Needed: the fixed end of a belt drive in a sprue picker. It ties one strand of a toothed belt to the carriage, while a sheet cover slides past close by.

Datum: the belt's centre line at mid-grip, in the plane of its tooth roots; x away from the carriage, y from the teeth toward the belt's back, z along the belt.
- Belt: T5, 16 mm wide, teeth 1.2 mm high at 5 mm pitch. Eight teeth are to be held.
- A clamp plate 40 mm long presses on the belt's back. It has M4 threads at x = 15, z = ±12.
- Carriage seat: the plane x = -14, with M4 threads at y = -9, z = -4 and 14. Out there the seat is machined only above z = -12.
- The cover passes at y = -5, wherever x is above 0.
- Pull along the belt: up to 220 N.
- 400 a year.

Only 5 mm lies between the tooth roots and the passing cover, and the grooves take part of that. I make the grip plate 3.8 mm thick, which leaves 1.2 mm of air. Under the 1.2 mm grooves 2.6 mm remains. In so thin a plate I prefer steel: C45, milled from bar and zinc plated.

Eight grooves, 2.65 mm wide with square flanks, share the pull at 28 N a tooth. The 220 N acts in the plane of the plate, where it is 40 mm deep and stiff.

The clamp plate's screws come from the cover's side, so they are countersunk. The countersinks are 9 mm wide and 2.25 mm deep, and nothing projects.

A foot 5.5 mm thick turns outward to y = -14 and lies on the carriage seat. It starts at z = -10, clear of the unmachined part. Its two M4 cap screw heads end at x = -4.5, beside the cover's edge and not under it.

CAD program (build123d, mm):

```python
"""Belt anchor. The axes run as in the brief, whose datum lies here at x = 22, y = -55, z = 0."""

import math
from build123d import *

X, Y, Z = Vector(1, 0, 0), Vector(0, 1, 0), Vector(0, 0, 1)
CUT = Mode.SUBTRACT
CLEAR = {3: 3.4, 4: 4.5, 5: 5.5, 6: 6.6, 8: 9, 10: 11, 16: 17.5}
CAP_HEAD = {3: 5.5, 4: 7, 5: 8.5, 6: 10, 8: 13, 10: 16, 12: 18}
TOWER_X = 8
ANCHOR_SEAT_EDGE = (-61, 26)
BELT_Y = -39
BELT_PITCH = 5
BELT_T = 2.2
BELT_WEB = 1
TOOTH_ROOT = 2.65
ROLLER_D = 30
GRIP_X = 37
GRIP_L = 40
GRIP_SEAT = (31, 43)
GRIP_HOLES = (-12, 12)
GRIP_TEETH = [BELT_PITCH * (k + 0.5) - GRIP_L / 2 for k in range(GRIP_L // BELT_PITCH)]
ANCHOR_GRIP_Z = 38
ANCHOR_SCREWS = [(-64, 34), (-64, 52)]
HOLES = []  # the hole table: every drilled, tapped or bored hole enters it as it is modelled


def outline(*corners):
    """A sketch through corners (u, v) or (u, v, radius)."""
    points, runs = [Vector(c[0], c[1]) for c in corners], []
    for k, corner in enumerate(corners):
        p = points[k]
        if len(corner) < 3 or not corner[2]:
            runs.append([p])
            continue
        a, b = (points[k - 1] - p).normalized(), (points[(k + 1) % len(points)] - p).normalized()
        half = math.acos(a.dot(b)) / 2
        back = corner[2] / math.tan(half)
        runs.append([p + a * back, p + (a + b).normalized() * corner[2] * (1 / math.sin(half) - 1), p + b * back])
    edges = []
    for run, following in zip(runs, runs[1:] + runs[:1]):
        if len(run) == 3:
            edges.append(Edge.make_three_point_arc(*run))
        if (following[0] - run[-1]).length > 1e-6:
            edges.append(Edge.make_line(run[-1], following[0]))
    return Face(Wire(edges))


def rect(u0, u1, v0, v1, r=0):
    return outline((u0, v0, r), (u1, v0, r), (u1, v1, r), (u0, v1, r))


def on(axis, level, sketch):
    """A sketch laid across an axis: its (u, v) are (y, z) across X, (x, z) across Y and (x, y) across Z."""
    plane = Plane.YZ.offset(level) if axis == X else Plane.XZ.offset(-level) if axis == Y else Plane.XY.offset(level)
    return sketch.moved(plane.location)


def pad(axis, start, end, sketch, mode=Mode.ADD):
    return extrude(on(axis, start, sketch), abs(end - start), dir=axis * math.copysign(1, end - start), mode=mode)


def block(x0, x1, y0, y1, z0, z1, mode=Mode.ADD):
    return pad(Z, z0, z1, rect(x0, x1, y0, y1), mode)


def spun(profile, at=(0, 0, 0), way=Z):
    """The solid of a closed profile of (diameter, distance) about an axis."""
    face = on(Y, 0, outline(*[(c[0] / 2, *c[1:]) for c in profile]))
    return Solid.revolve(face, 360, Axis.Z).moved(Plane(at, z_dir=way).location)


def sink(kind, points, way, profile, **sizes):
    HOLES.extend(dict(kind=kind, at=tuple(p), way=tuple(way), **sizes) for p in points)
    add([spun([(0, profile[0][1]), *profile], p, way) for p in points], mode=CUT)


def drilled(points, way, d, depth, blind=False, countersink=0):
    mouth = [(countersink, 0), (d, (countersink - d) / 2)] if countersink else [(d, 0)]
    sink("drill", points, way, [*mouth, (d, depth), (0, depth + 0.3 * d * blind)], d=d, depth=depth, blind=blind, countersink=countersink)


def counterbored(points, way, d, depth):
    sink("counterbore", points, way, [(d, 0), (d, depth), (0, depth)], d=d, depth=depth, blind=True)


def screw_holes(points, way, size, depth, sunk=0):
    """Clearance holes for cap screws, their heads sunk so deep."""
    if sunk:
        counterbored(points, way, CAP_HEAD[size] + 1, sunk)
    drilled([Vector(p) + way * sunk for p in points], way, CLEAR[size], depth - sunk)


NEAR_STRAND = BELT_Y - ROLLER_D / 2 - BELT_WEB
TOOTH_H = BELT_T - BELT_WEB
ANCHOR_T = 3.8
ANCHOR_FOOT = 5.5


def belt_grooves(face, floor):  # for eight T5 teeth, with square flanks
    for z in GRIP_TEETH:
        pad(Y, face, floor, rect(0, GRIP_SEAT[0] + 0.5, z - TOOTH_ROOT / 2, z + TOOTH_ROOT / 2, TOOTH_ROOT / 2), CUT)


outer = NEAR_STRAND - ANCHOR_T
with BuildPart() as part:
    block(TOWER_X, GRIP_SEAT[1], outer, NEAR_STRAND, -GRIP_L / 2, GRIP_L / 2)
    block(TOWER_X, TOWER_X + ANCHOR_FOOT, -69, outer, ANCHOR_SEAT_EDGE[1] + 2 - ANCHOR_GRIP_Z, GRIP_L / 2)
    belt_grooves(NEAR_STRAND, NEAR_STRAND - TOOTH_H)
    screw_holes([(TOWER_X + ANCHOR_FOOT, y, z - ANCHOR_GRIP_Z) for y, z in ANCHOR_SCREWS], -X, 4, ANCHOR_FOOT)
    drilled([(GRIP_X, outer, z) for z in GRIP_HOLES], Y, CLEAR[4], ANCHOR_T, countersink=9)

result = part.part
```
